- What it does: keeps rain and wet grass out of the battery bay of a small aircraft that lands on its belly.
- Where it sits: between the flat side of the pod and a removable lid. It stays on the lid when the lid comes off.
- Opening in the pod: 202 × 104 mm, corner radius 7.5 mm. All positions are from its middle.
- Lid: 240 × 134 mm with a flat rim 1.3 mm thick, a plastic sheet that bends easily.
- Four M4 screws at ±110 and ±57 mm. Each has a washer 9 mm across and 0.8 mm thick between lid and pod, which sets the gap.
- The battery passes through the opening, so nothing may reach into it.
- The lid is opened at every battery change, 0 to 40 °C.
- Yearly need: 60.

Four screws 220 mm apart can't press a thin lid on to a stiff seal; it would bow between them. The gasket is therefore soft sponge, 1.2 mm thick, squeezed by a third to the 0.8 mm that the washers allow. They take the screws' force, so tightening harder doesn't crush it.

Its inside follows the opening exactly. Its outside is 238 × 132 mm, 1 mm short of the lid's edge all round, so it doesn't show or peel. That leaves a sealing land of 18 mm at the ends and 14 mm above and below, wide enough to glue to the lid.

Holes of 9.4 mm clear the washers and leave 4.3 mm of sponge outside them.

It is laser cut from sheet in one piece, with no joints in the corners to leak and no die to pay for.

CAD program (CadQuery, mm):

```python
"""Lid gasket."""

import cadquery as cq

LID = (240, 134)
LID_INSET = 10
GASKET = (1.2, 0.8)
HATCH = (202, 104)
HATCH_R = 7.5


def rounded_plate(size, radius):
    return cq.Workplane("XZ").rect(*size).extrude(GASKET[0]).edges("|Y").fillet(radius)


lid_screws = (
    cq.Workplane("XZ")
    .rarray(LID[0] - 2 * LID_INSET, LID[1] - 2 * LID_INSET, 2, 2)
    .circle(9.4 / 2)
    .extrude(GASKET[0])
)

gasket = (
    rounded_plate((LID[0] - 2, LID[1] - 2), 2)
    .cut(rounded_plate(HATCH, HATCH_R))
    .cut(lid_screws)
)

result = gasket
```
